- Job: closes and streamlines the place where a landing-gear strut leaves the hull of a casualty-carrying drone.
- Datum: the point where the strut's centreline meets the skin.
- Strut: 60 mm round tube, bent downward at 600 mm centreline radius. At the datum it is 14° round the bend and heads 14° below horizontal. The bend continues well past the part.
- Skin: the hull's rounded lower corner, given as a surface. A notch 76 mm wide surrounds the strut and opens to a panel seam about 45 mm behind it. Both panels move with heat, so the part must not touch them.
- Service: the part must slide 90 mm down the strut, so that the front panel can come off, and then be fixed again.
- Fitted before a skid is welded to the strut's foot.
- Loads: wind and propeller wash only. Outdoors, rain, -10 to +40 °C.
- 10 a year.

Ten a year of a flared, curved shell that must follow a double-curved hull rules out a mould, so I sinter it in PA12 and paint it. The body flares from 36 mm radius at the lip to about 75 mm at the datum, which covers the notch. Its inner edge is the hull's own surface, set off by 3 mm (FAIRING_GAP) to let the panels move. A gap of 1 mm would be too little: the front panel is ASA, held to the aluminium frame about 700 mm above the cuff's lower edge, and when the sun warms it by 40 K it grows 700 × 0.00007 × 40 = 2 mm toward the cuff. That leaves 1 mm.

The wall is 2.5 to 3 mm, and thins to about 1.7 mm at the lower edge; that will do, as only air loads it. Over the last 23 mm or so it thickens into a neck. The neck's bore is 65.6 mm and curves about the same 600 mm bend as the tube, so the cuff slides round the strut without jamming. The 2.8 mm of play all round lets me centre it on the skin when the tube's bend is a little out.

Three 6 mm holes round the neck, one in its underside and two at 120° to it, take M5 threaded inserts. A set screw in each reaches across the play and grips the tube; loosening all three frees the cuff. One screw alone couldn't hold the cuff centred: tightening it would draw the neck 2.8 mm down, until the top of the bore rests on the tube, and bring the cuff's top edge 1 mm closer to the skin; there the warm panel can also swell sideways from the hull's middle, by up to 580 × 0.00007 × 40 = 1.6 mm, and hardly any gap would be left. With three, the cuff is set on 3 mm strips laid on the skin, and the screws are tightened in turn.

The screws stand in one ring, so only their grip keeps the cuff from tipping. At about 200 N each and a friction of 0.2, the lowest screw works against the upper two, 45 mm above it, and they hold at least 0.2 × 200 × 0.045 = 1.8 N m. In a wind of 25 m/s the propeller wash adds about 13 m/s square to it, which makes 28 m/s. That on the cuff's 0.02 m² (10 N) and its weight (2 N), about 0.1 m from the screws, ask for 1.2 N m at most. PA12 creeps under the screws, so they are tightened again at every service.

CAD program (CadQuery, mm):

```python
"""Front left cuff."""

import math
import cadquery as cq

SEAM_X = 943
HALF_WIDTH, WAIST, FLANK_LEAN = 605, -289, 3
REAR_ROW = (-SEAM_X, HALF_WIDTH, 140, -35, WAIST, -800, -958, 0.65, 0.9)
FRONT_ROW = (SEAM_X, HALF_WIDTH, 215, -35, WAIST, -800, -975, 0.65, 0.9)
MID_ROWS = [REAR_ROW, (-315, HALF_WIDTH, 280, -35, WAIST, -700, -955, 0.65, 0.78), (315, HALF_WIDTH, 365, -35, WAIST, -600, -760, 0.65, 0.78), FRONT_ROW]
NOSE_ROWS = [FRONT_ROW, (1100, 598, 165, -90, -310, -795, -966, 0.65, 0.9), (1400, 440, -100, -320, -410, -620, -885, 0.55, 0.62),
             (1600, 200, -300, -370, -390, -420, -500, 0.55, 0.55), (1605, 20, -375, -393, -395, -397, -415, 0.55, 0.55)]
COLLAR_T = 2.5
FAIRING_GAP = 3  # the front panel grows 2 toward the cuff in the sun
CUFF = [(-14, 58), (-8, 80), (-3, 76), (1, 61), (5, 47), (8, 41), (11, 38), (13, 36)]  # degrees along the bow from BOW_EXIT, radius
CUFF_SCREW = 12
CUFF_PLAY = 2.8
INSERT_D = 6
SET_SCREW_L = 8
GROUND_PITCH = 7  # nose-up on the skids
BOW_D = 60
BOW_R = 600
BOW_X = 992
BOW_Z = -870
BOW_FRONT_DROP = 600
BOW_EXIT = 17  # degrees round the front bend from which a cuff is measured, 2 to 3 past the skin
SKID_Y = 1000


def sin(degrees):
    return math.sin(math.radians(degrees))


def cos(degrees):
    return math.cos(math.radians(degrees))


def tan(degrees):
    return math.tan(math.radians(degrees))


BOW = cq.Location((BOW_X, 0, BOW_Z), (0, 1, 0), GROUND_PITCH)  # plumb when it stands
BOW_SWEEP = math.degrees(math.acos(1 - BOW_FRONT_DROP / BOW_R))
BOW_STRAIGHT = SKID_Y - BOW_R * sin(BOW_SWEEP)


def blend(rows, t):
    """The point at t on the Bezier curve that has these rows as its poles."""
    while len(rows) > 1:
        rows = [[p + (q - p) * t for p, q in zip(a, b)] for a, b in zip(rows, rows[1:])]
    return rows[0]


def hull_section(row, count=36):
    """Evenly spaced points round a hull frame: domed roof, flat leaning flanks, rounded chines."""
    x, half, crown, shoulder, waist, chine, keel, full_roof, full_belly = row

    def quarter(start, end, full):
        y, rise = half - tan(FLANK_LEAN) * abs(start - waist), full * (end - start)
        poles = [(x, y, start), (x, y - tan(FLANK_LEAN) * abs(rise), start + rise), (x, 0.95 * full * y, end), (x, 0, end)]
        return [blend(poles, k / 60) for k in range(61)]

    side = [*quarter(shoulder, crown, full_roof)[::-1], (x, half, waist), *quarter(chine, keel, full_belly)]
    run = [0]
    for a, b in zip(side, side[1:]):
        run.append(run[-1] + math.dist(a, b))
    left = []
    for k in range(1, count):
        s = run[-1] * k / count
        i = sum(r <= s for r in run) - 1
        left.append(cq.Vector(*blend(side[i:i + 2], (s - run[i]) / (run[i + 1] - run[i]))))
    ring = [cq.Vector(*side[0]), *left, cq.Vector(*side[-1]), *(cq.Vector(p.x, -p.y, p.z) for p in left[::-1])]
    return ring[count // 2:] + ring[:count // 2]


def lofted(rows, section, wall=0, start=0, end=1, steps=12, closed=False):
    """A smooth solid with the rows as its poles; with wall, the room inside it. A closed room stops one wall short of the far end."""
    wires = []
    for k in range(steps + 1):
        t = start + (end - start) * k / steps
        here, ahead, behind = (section(blend(rows, t + d)) for d in (0, 0.002, -0.002))
        count = len(here)
        normals = [(a - b).cross(here[(i + 1) % count] - here[i - 1]).normalized() for i, (a, b) in enumerate(zip(ahead, behind))]
        points = [p - n * wall for p, n in zip(here, normals)]
        if k in (0, steps):
            x = here[0].x - wall * (closed and k == steps)
            points = [cq.Vector(x, p.y, p.z) for p in points]
        spline = cq.Edge.makeSpline(points, periodic=True, parameters=list(range(count + 1)))
        wires.append(cq.Wire.assembleEdges([spline]))
    return cq.Workplane(obj=cq.Solid.makeLoft(wires))


def between(x0, x1, z0=-1200, z1=600):
    return cq.Workplane("XY", origin=(x0, -900, z0)).box(x1 - x0, 1800, z1 - z0, centered=False)


def hull_room():
    """The middle and the nose of the hull, grown by the gap that fairings keep from it."""
    mid = lofted(MID_ROWS, hull_section, -FAIRING_GAP, -0.03, 1.03, steps=10)
    nose = lofted(NOSE_ROWS, hull_section, -FAIRING_GAP, -0.04, steps=18, closed=True)
    return [mid.intersect(between(-SEAM_X, SEAM_X)), nose.intersect(between(SEAM_X, 2000))]


def on_bow(angle):
    """A place on a bow's bend, in the bow's frame; z points down the strut."""
    return cq.Plane((0, BOW_STRAIGHT + BOW_R * sin(angle), BOW_R * (cos(angle) - 1)), (1, 0, 0), (0, cos(angle), -sin(angle))).location


def cuff_screws():
    """Three set screws centre the neck on the tube; the first is on the underside."""
    ring = on_bow(BOW_EXIT + CUFF_SCREW)
    hole = cq.Workplane("XZ", origin=(0, BOW_D / 2 + SET_SCREW_L, 0)).circle(INSERT_D / 2).extrude(12, both=True).val()
    return [hole.moved(ring * cq.Location((0, 0, 0), (0, 0, 1), turn)) for turn in (0, 120, 240)]


def make_cuff():
    """The fairing at the root of a left strut. A bow is the bent tube whose two ends are the struts; the origin is its middle,
    with x forward, y to the left and z up. The front cuff's datum lies at about (0, 547, -18)."""
    def flare(rows, wall, past=0):
        return cq.Workplane(obj=cq.Solid.makeLoft([
            cq.Wire.makeCircle(r - wall, cq.Vector(0, 0, 0), cq.Vector(0, 0, 1)).moved(on_bow(BOW_EXIT + angle - past))
            for angle, r in rows
        ]))

    cuff = flare(CUFF, 0)
    for hole in cuff_screws():
        cuff = cuff.cut(cq.Workplane(obj=hole))
    cuff = cuff.cut(flare(CUFF[:-1], COLLAR_T, 0.2))
    tube = (
        cq.Workplane(cq.Plane((0, BOW_STRAIGHT, 0), (0, 0, 1), (0, 1, 0)))
        .circle(BOW_D / 2 + CUFF_PLAY)
        .revolve(45, (-BOW_R, 0, 0), (-BOW_R, -1, 0))
    )
    cuff = cuff.cut(tube)
    for room in hull_room():
        cuff = cuff.cut(cq.Workplane(obj=room.val().moved(BOW.inverse)))
    return cq.Workplane(obj=max(cuff.solids().vals(), key=lambda s: s.Volume()))


result = make_cuff()
```
